Each of a motor's two cable receptacles has to be sealed to IP65 on a machined aluminium face, near 100 °C at the hotter one. A receptacle has a flange 38.1 mm square and a round back of 28.6 mm that passes through the joint, with four M3 screws on a 29.4 mm square about the same centre. The seats are about 39 mm square or larger. One has a hollow 34 mm wide between its screw bosses, the other 31 mm. The yearly need is 40,000.

One gasket serves both seats, so it has to suit the wider hollow. There the flange and the seat share a band only 2 mm wide along each side, and the rubber must cover all of it. I make the gasket 39 mm square with R4 corners, 0.45 mm beyond the flange.

The 29.5 mm bore clears the receptacle's back by 0.45 mm all round. The screw holes are 3.4 mm, with 4.3 mm of rubber between each of them and the bore.

NBR sheet of 1 mm is pressed to about 0.8 mm. No metal stop limits that, so the screws' tightening torque has to. A steel-rule die cuts outline and holes together.

The model, in build123d:

```python
"""Receptacle gasket."""

from build123d import *

CLEAR = {2: 2.4, 2.5: 2.9, 3: 3.4, 4: 4.5, 5: 5.5}
GASKET_T = 1
GASKET_W = 39
GASKET_BORE = 29.5
PEDESTAL_CORNER = 4
SOCKET_HOLES = 29.4
SOCKET_SCREWS = [(x * SOCKET_HOLES / 2, y * SOCKET_HOLES / 2) for x, y in ((1, 1), (-1, 1), (-1, -1), (1, -1))]

with BuildPart() as gasket:
    with BuildSketch():
        RectangleRounded(GASKET_W, GASKET_W, PEDESTAL_CORNER)
        Circle(GASKET_BORE / 2, mode=Mode.SUBTRACT)
        with Locations(*SOCKET_SCREWS):
            Circle(CLEAR[3] / 2, mode=Mode.SUBTRACT)
    extrude(amount=GASKET_T)

result = gasket.part
```
